Between a robot's elbow joint and its forearm tube sits a hollow corner piece, with the arm's wires running through it. Take the centre of the elbow's output face as datum. The elbow flange is 96 mm across, with a 71.9 mm spigot 3 mm long, eight M4 screws on an 82.5 mm circle (one at 20.5° from the forearm's direction, anticlockwise seen from the elbow, the rest every 45°) and a 3 mm dowel on that circle at 268°. The forearm's axis runs parallel to that face, 54.5 mm behind it, and its tube begins 66 mm from the elbow axis. The tube has an 84 mm bore 19 mm deep and ten evenly spaced radial M4 screws 9.5 mm from its end, the first 18° from the elbow axis's direction. The elbow applies up to 113 N m about its own axis. It will be painted and used indoors, 1,000 a year.

The piece turns a right angle within 54.5 mm and must stay hollow for the wires. I cast it in A356 with a sand core: the bent bore can't be drawn by a solid core, and milling it from a block would need a joint.

It is a 96 mm round bar swept on a 52 mm radius. That leaves a 4 mm radius in the inner corner and just 2.5 mm of straight below the elbow face. The bore is 88 mm, so the wall is 4 mm. Bending is 113 N m / 25,500 mm³ = 4.4 MPa; even five times that in the tight inner corner stays far below the 90 as cast, so the wall is set by casting and stiffness.

The elbow end thickens to a ring 13 mm deep for the M4 threads, with a 72 mm pilot bore. The other end has a spigot 83.9 mm across and 18 mm long, bored 72 mm, which gives the radial screws about 6 mm of metal. Both ends are milled, since they set the forearm's line.

If the 88 mm bore met the thick ring at each end in a sharp inner corner, the 4 mm wall could tear there as the casting cools. So the sand core has a 2 mm radius at both corners.

The part in build123d (millimetres):

```python
"""Forearm bend."""

import math
from dataclasses import dataclass
from build123d import *

UPPER_OFFSET = 138
FORE_OFFSET = 17.5
ELBOW_ANGLE = 88
PITCH = {2.5: 0.45, 3: 0.5, 4: 0.7, 5: 0.8, 6: 1, 8: 1.25}
HEAD = {2.5: 4.5, 3: 5.5, 4: 7, 5: 8.5, 6: 10, 8: 13}
DRILL_POINT = 140
LEAD_IN = 0.4
SPIGOT_PLAY = 0.1
FLANGE_PILOT = 3
FLANGE_RIM = 3.5
FLANGE_WEB = 4
KEY_HOLE = {3: 3.3, 4: 4.2}
BAND_WIDTH = 19
SPIGOT_LENGTH = 18
CORE_RADIUS = 2
PLATE_RIM, CARRIER_WALL, CARRIER_FLOOR, CARRIER_PILOT, WAVE_HEIGHT = 2, 2, 4, 2, 1
HEAD_EAR = 1.5
BOARD = 1.6
DOWEL = 3
DOWEL_LENGTH = 8


@dataclass(eq=False)
class JointSize:
    name: str
    d: float  # housing
    wall: float
    neck_z: float
    seam_z: float  # the slanted rim, on the axis
    slant: float
    top: float
    blend: tuple  # neck to barrel: output side, cap side
    cap_corner: float
    cap_screws: tuple  # thread, count, circle; likewise below
    link_screws: tuple
    hub_screws: tuple
    cup_screws: tuple
    race_screws: tuple
    gear_screws: tuple
    pilot_d: float
    case_d: float
    race_d: float
    race_top: float
    gear: int
    cup_d: float
    spline_d: float
    spline_width: float
    gear_length: float
    ratio: int
    gear_bore: float  # the housing round the gear
    gear_dowel: tuple  # diameter, length
    bulkhead: float
    carrier_flange: float
    motor_d: float
    motor_length: float
    rotor_d: float
    bearing: tuple  # number, bore, outside, width
    seal: tuple  # outside, width
    tube_d: float
    tube_bore: float
    tube_bearing: tuple
    tube_seal: tuple
    brake_d: float
    brake_length: float
    pillar_circle: float
    board_d: float
    board_bore: float
    motor_socket: tuple
    link_angle: float  # of the first link screw
    carrier_screws: tuple  # count, angle of the first
    lead_slot: tuple  # angle, width
    wave: tuple  # strip, waves, free height
    retained: bool  # the gear's peak thrust is more than the wave spring's force
    board_pillar: float

    def __post_init__(s):
        s.r, s.bore = s.d / 2, s.d - 2 * s.wall
        _, s.shaft_d, s.bearing_d, s.bearing_width = s.bearing
        s.end_d = s.shaft_d - 1
        s.mouth_d, s.mouth_z = s.bore + 2, FLANGE_WEB + 3 * s.link_screws[0] + 0.5  # the link screws rise clear of their threads in it, and stay captive
        s.key_hole, s.key_notch = KEY_HOLE[s.link_screws[0]], s.link_screws[0] + 1
        s.tube_end_d = s.tube_bearing[1]
        s.hub_d = s.rotor_d + 2
        s.boss_d = s.cup_screws[2] + HEAD[s.cup_screws[0]] + 0.5
        s.spline_top = s.race_top - 1 + s.gear_length
        s.spline_z = s.spline_top - s.spline_width
        s.bulkhead_z = s.spline_top + PLATE_RIM
        s.carrier_z = s.bulkhead_z + s.bulkhead
        s.land_z, s.land_d = s.carrier_z + CARRIER_PILOT, s.bore - 1
        s.carrier_d, s.flange_top = s.motor_d + 2 * CARRIER_WALL, s.land_z + s.carrier_flange
        s.front_bearing_z = s.spline_top + 1.5 + s.seal[1]
        s.front_bearing_top = s.front_bearing_z + s.bearing_width
        s.stator_z = s.carrier_z + 1
        s.stator_top = s.stator_z + s.motor_length
        s.winding = round(s.motor_length / 5)
        s.rotor_z, s.rotor_top = s.stator_z + s.winding, s.stator_top - s.winding
        s.floor_z = s.stator_top + 0.5
        s.brake_z = s.floor_z + CARRIER_FLOOR
        s.lip_top = s.floor_z + s.bearing_width + WAVE_HEIGHT + 1
        s.brake_top = s.brake_z + s.brake_length
        s.head_d = s.shaft_d + 19
        s.board_z = s.brake_top + HEAD_EAR + s.board_pillar
        s.board_top = s.board_z + BOARD
        s.keyhole_x = s.board_d / 2 - round(0.3 * s.board_bore)
        s.lead_r, (s.lead_angle, s.lead_width) = s.motor_d / 2 - 4.5, s.lead_slot
        s.rim = Plane((0, 0, s.seam_z), x_dir=(cos(s.slant), 0, sin(s.slant)), z_dir=(-sin(s.slant), 0, cos(s.slant)))


def sin(angle):
    return math.sin(math.radians(angle))


def cos(angle):
    return math.cos(math.radians(angle))


def tan(angle):
    return math.tan(math.radians(angle))


LARGE = JointSize("Large", d=118, wall=4, neck_z=71, seam_z=114.5, slant=18, top=146, blend=(3, 3.5), cap_corner=7, cap_screws=(3, 4, 100),
                  link_screws=(4, 12, 104), hub_screws=(5, 12, 50), cup_screws=(5, 12, 36), race_screws=(4, 12, 84), gear_screws=(4, 16, 75),
                  pilot_d=94, case_d=95, race_d=66, race_top=20, gear=25, cup_d=62, spline_d=85, spline_width=10, gear_length=37, ratio=120,
                  gear_bore=106, gear_dowel=(4, 20), bulkhead=9, carrier_flange=5, motor_d=85, motor_length=27, rotor_d=52, bearing=(6806, 30, 42, 7), seal=(38, 4),
                  tube_d=22, tube_bore=18, tube_bearing=(6704, 20, 27, 4), tube_seal=(28, 4),
                  brake_d=76, brake_length=13, pillar_circle=64, board_d=92, board_bore=18, motor_socket=(0.5, -32),
                  link_angle=7.5, carrier_screws=(4, 22.5), lead_slot=(235, 8), wave=(0.5, 4, 2.1), retained=True, board_pillar=12)
MEDIUM = JointSize("Medium", d=96, wall=3.5, neck_z=66, seam_z=104, slant=18, top=134, blend=(6, 5), cap_corner=6, cap_screws=(3, 4, 81),
                   link_screws=(4, 8, 82.5), hub_screws=(4, 12, 41), cup_screws=(4, 12, 30), race_screws=(3, 16, 66), gear_screws=(3, 16, 62),
                   pilot_d=72, case_d=74, race_d=54, race_top=16, gear=20, cup_d=50, spline_d=70, spline_width=8, gear_length=33.5, ratio=120,
                   gear_bore=85.5, gear_dowel=(3, 18), bulkhead=7, carrier_flange=5, motor_d=69, motor_length=23, rotor_d=42, bearing=(6805, 25, 37, 7), seal=(33, 4),
                   tube_d=18, tube_bore=15, tube_bearing=(6703, 17, 23, 4), tube_seal=(24, 4),
                   brake_d=73, brake_length=12, pillar_circle=64, board_d=80, board_bore=16, motor_socket=(0, -28),
                   link_angle=22.5, carrier_screws=(4, 10), lead_slot=(235, 8), wave=(0.4, 4, 2), retained=True, board_pillar=10)
SMALL = JointSize("Small", d=75, wall=3, neck_z=51.5, seam_z=84.5, slant=20, top=118, blend=(4.5, 6), cap_corner=5, cap_screws=(2.5, 3, 61),
                  link_screws=(3, 8, 64), hub_screws=(3, 8, 28), cup_screws=(3, 8, 20), race_screws=(3, 8, 49), gear_screws=(3, 8, 44),
                  pilot_d=55, case_d=57, race_d=38, race_top=14, gear=14, cup_d=35, spline_d=50, spline_width=6, gear_length=28.5, ratio=100,
                  gear_bore=65.5, gear_dowel=(3, 16), bulkhead=5, carrier_flange=4, motor_d=50, motor_length=16, rotor_d=30, bearing=(6803, 17, 26, 5), seal=(23, 3),
                  tube_d=11, tube_bore=8.5, tube_bearing=(6700, 10, 15, 4), tube_seal=(17, 4),
                  brake_d=54, brake_length=11, pillar_circle=46, board_d=58, board_bore=9, motor_socket=(-4, -20.5),
                  link_angle=22.5, carrier_screws=(4, 45), lead_slot=(265, 6), wave=(0.4, 3, 1.8), retained=False, board_pillar=10)


@dataclass(frozen=True)
class TubeSeat:
    """A spigot in a link tube, with its radial screws"""
    d: float
    bore: float
    thread: float
    length: float
    count: int


SEAT = {LARGE: TubeSeat(104, 90, 5, 12, 10), MEDIUM: TubeSeat(84, 72, 4, 10, 10), SMALL: TubeSeat(63, 51, 4, 10, 6)}
BEND_RISE, BEND_RUN, BEND_RADIUS = UPPER_OFFSET - MEDIUM.neck_z - FORE_OFFSET, 66, 52


def polar(radius, angle):
    return radius * cos(angle), radius * sin(angle)


def circle_of(count, diameter, start=None):
    """Evenly spaced places; the first lies half a step from +x unless start says otherwise."""
    start = 180 / count if start is None else start
    return [polar(diameter / 2, start + 360 * k / count) for k in range(count)]


def above(z):
    return Plane.XY.offset(z)


def radial(radius, angle, z):
    return Plane((*polar(radius, angle), z), x_dir=(0, 0, 1), z_dir=(*polar(1, angle), 0))


@dataclass
class Holes:
    """Like holes in one face, whose normal points out of the metal. kind: drill, tap, ream or flat (a flat floor)."""
    face: Plane
    spots: list
    d: float
    depth: float
    kind: str = "drill"
    through: bool = False
    counterbore: tuple = None
    countersink: float = 0
    fine: float = 0

    def __post_init__(self):
        self.pitch = (self.fine or PITCH[self.d]) if self.kind == "tap" else 0
        self.core = round(self.d - 0.2, 1) if self.kind == "ream" else round(self.d - self.pitch, 2)
        self.drilled = self.depth + (0 if self.through else {"tap": 1.6 * self.pitch, "ream": 0.6}.get(self.kind, 0))
        self.point = 0 if self.kind == "flat" else self.core / 2 / tan(DRILL_POINT / 2)
        self.mouths = [self.face.from_local_coords(spot) for spot in self.spots]


def tapped(face, spots, thread, engaged):
    return Holes(face, spots, thread, engaged + 1.6 * PITCH[thread], "tap")


def half_section(points):
    """A sketch in XZ through (radius, z); a third number is the radius of the arc that ends there, positive if clockwise."""
    with BuildSketch(Plane.XZ) as sketch:
        with BuildLine():
            for a, b in zip(points, points[1:] + points[:1]):
                if len(b) == 3:
                    RadiusArc(a[:2], b[:2], b[2])
                elif math.dist(a[:2], b) > 1e-6:
                    Line(a[:2], b)
        make_face()
    return sketch.sketch


def steps(z, *lands):
    """Corners of a stepped round face that starts at z; each land is (diameter, the z where it ends)."""
    corners = []
    for d, end in lands:
        corners += [(d / 2, z), (d / 2, end)]
        z = end
    return corners


def contour(outside, inside, lead_in=LEAD_IN):
    """The half section of a round piece, with a lead-in on each square outer corner."""
    corners, result = outside + inside[::-1], []
    for a, b, c in zip(corners[-1:] + corners, corners, corners[1:] + corners[:1]):
        u, v = Vector(*b[:2]) - Vector(*a[:2]), Vector(*c[:2]) - Vector(*b[:2])
        size = min(lead_in, round(0.4 * u.length, 1), round(0.4 * v.length, 1))
        if size > 0.1 and b[0] > 0 and u.cross(v).Z > 0 and abs(u.dot(v)) < 1e-6:
            result += [tuple(Vector(*b) + way.normalized() * size)[:2] for way in (-u, v)]
        else:
            result.append(b)
    return result


def hole_shape(holes):
    side = [(holes.d / 2, 0)]
    if holes.counterbore:
        side = steps(0, (holes.counterbore[0], -holes.counterbore[1])) + [(holes.d / 2, -holes.counterbore[1])]
    if holes.countersink:
        mouth = side[0][0]
        side[:1] = [(holes.countersink / 2, 0), (mouth, mouth - holes.countersink / 2)]
    side.append((holes.d / 2, -holes.depth))
    if holes.drilled > holes.depth:
        side += steps(-holes.depth, (holes.core, -holes.drilled))
    with BuildPart() as hole:
        revolve(half_section([(0, 0), *side, (0, -holes.drilled - (0 if holes.through else holes.point))]), Axis.Z)
    return hole.part


def drill(groups):
    """Cuts the holes into the part that is being built."""
    for holes in groups:
        shape = hole_shape(holes)
        add([holes.face.location * Pos(*spot) * shape for spot in holes.spots], mode=Mode.SUBTRACT)


def round_bar(d, z0, z1, plane=Plane.XY):
    with BuildPart() as bar:
        with BuildSketch(plane.offset(z0)):
            Circle(d / 2)
        extrude(amount=z1 - z0)
    return bar.part


def flange_depth(s):
    return 3 * s.link_screws[0] + 1


def link_spots(s, clock=0):
    return circle_of(*s.link_screws[1:], start=s.link_angle + clock)


def link_dowel_spots(s, clock=0):
    return link_spots(s, clock - 180 / s.link_screws[1])[:1]


def link_holes(s, face, clock=0):
    """Threads and dowel hole for the elbow's output flange."""
    thread = s.link_screws[0]
    return [tapped(face, link_spots(s, clock), thread, 2 * thread), Holes(face, link_dowel_spots(s, clock), DOWEL, DOWEL_LENGTH - FLANGE_RIM, "ream")]


def seat_faces(s, radius, z):
    return [radial(radius, 360 * (k + 0.5) / SEAT[s].count, z) for k in range(SEAT[s].count)]


def spigot_holes(s, shoulder):
    seat = SEAT[s]
    return [Holes(Plane(shoulder.location * face.location), [(0, 0)], seat.thread, (seat.d - seat.bore) / 2 + 0.5, "tap", through=True)
            for face in seat_faces(s, seat.d / 2, BAND_WIDTH / 2)]


def spigot(s, shoulder, stock):
    outside = steps(-1, (SEAT[s].d - SPIGOT_PLAY + 2 * stock, SPIGOT_LENGTH + stock))
    with BuildPart() as stub:
        revolve(half_section(contour(outside, steps(-1, (0, SPIGOT_LENGTH + stock)), 0 if stock else LEAD_IN)), Axis.Z)
    return shoulder.location * stub.part


def pilot_bore(face, d, depth):
    with BuildPart() as bore:
        revolve(half_section([(0, 0), (d / 2 + LEAD_IN, 0), (d / 2, -LEAD_IN), (d / 2, -depth), (0, -depth)]), Axis.Z)
    return face.location * bore.part


BEND_END = Plane((BEND_RUN, 0, -BEND_RISE), x_dir=(0, 0, 1), z_dir=(1, 0, 0))


def bent_bar(d):
    """Down from the elbow's output face, and round into the forearm along +x."""
    with BuildPart() as bar:
        with BuildLine():
            FilletPolyline((0, 0, 0), (0, 0, -BEND_RISE), BEND_END.origin, radius=BEND_RADIUS)
        with BuildSketch():
            Circle(d / 2)
        sweep()
    return bar.part


def bend_skin(stock=0):
    with BuildPart() as skin:
        add(bent_bar(MEDIUM.d))
        if stock:
            add([round_bar(MEDIUM.d, 0, stock, end) for end in (Plane.XY, BEND_END)])
        add(spigot(MEDIUM, BEND_END, stock))
    return skin.part


def bend_room():
    with BuildPart() as room:
        add(bent_bar(MEDIUM.bore - 1))
        split(bisect_by=above(-flange_depth(MEDIUM)), keep=Keep.BOTTOM)
        split(bisect_by=BEND_END.offset(-6), keep=Keep.BOTTOM)
        fillet(room.faces().filter_by(GeomType.PLANE).edges(), CORE_RADIUS)  # where the wall meets the thick rings, so that it doesn't tear as it cools
        add(round_bar(MEDIUM.pilot_d - 3, -flange_depth(MEDIUM) - 1, 5))
        add(round_bar(SEAT[MEDIUM].bore, -7, SPIGOT_LENGTH + 5, BEND_END))
    return room.part


def bend_holes():
    return link_holes(MEDIUM, Plane.XY, ELBOW_ANGLE - 180) + spigot_holes(MEDIUM, BEND_END)


with BuildPart() as bend:
    add(bend_skin())
    add(bend_room(), mode=Mode.SUBTRACT)
    add(pilot_bore(Plane.XY, MEDIUM.pilot_d, FLANGE_PILOT + 1), mode=Mode.SUBTRACT)
    drill(bend_holes())

result = bend.part
```
